Background: the lower end of an instrument's finger guard is screwed to both sides of an enamelled steel tower. Something must hold it off the wall at each screw.

Requirements
- Distance between wall and guard: 4 mm, equal to that at the guard's upper fixings.
- An M4 screw passes through, with a head 8 mm across; it clamps with up to 1 kN.
- It must not scratch the enamel when the screw is turned.
- Wiped with solvents; room temperature.
- Quantity: 400 a year.

A metal ring turning under the screw could cut the enamel. Acetal slides on it, stands up to common solvents, and turns cleanly from bar.

The shape is a plain ring, 4 mm long, with a 4.5 mm hole for the M4 screw. It is 11.5 mm across, wider than the screw's 8 mm head, so that the guard rests on a broad foot. The 0.3 mm chamfers leave a face from 5.1 to 10.9 mm, about 73 mm². At 1 kN that is 14 MPa if the guard spreads the load, and about 34 MPa if only the ring under the screw's head carries it; acetal takes either without crushing.

The chamfers also take off the sharp edges that would mark the paint. Both ends are alike, so it cannot be fitted the wrong way round.

The part in build123d (millimetres):

```python
"""Guard spacer."""

from build123d import *

CLEAR = {3: 3.4, 4: 4.5, 5: 5.5, 6: 6.6, 8: 8.2, 10: 10.2}
GUARD_D = 11.5
GUARD_T = 4


def turned(profile, mode=Mode.ADD):
    """A round body about z from its half section, as (diameter, z)."""
    with BuildSketch(Plane.XZ) as section:
        Polygon(*[(d / 2, z) for d, z in profile], align=None)
    revolve(section.sketch, Axis.Z, mode=mode)


def tube_profile(bore, d, length, edge=0.3):
    return [(bore + 2 * edge, 0), (d - 2 * edge, 0), (d, edge), (d, length - edge), (d - 2 * edge, length), (bore + 2 * edge, length), (bore, length - edge), (bore, edge)]


with BuildPart() as spacer:
    turned(tube_profile(CLEAR[4], GUARD_D, GUARD_T))

result = spacer.part
```
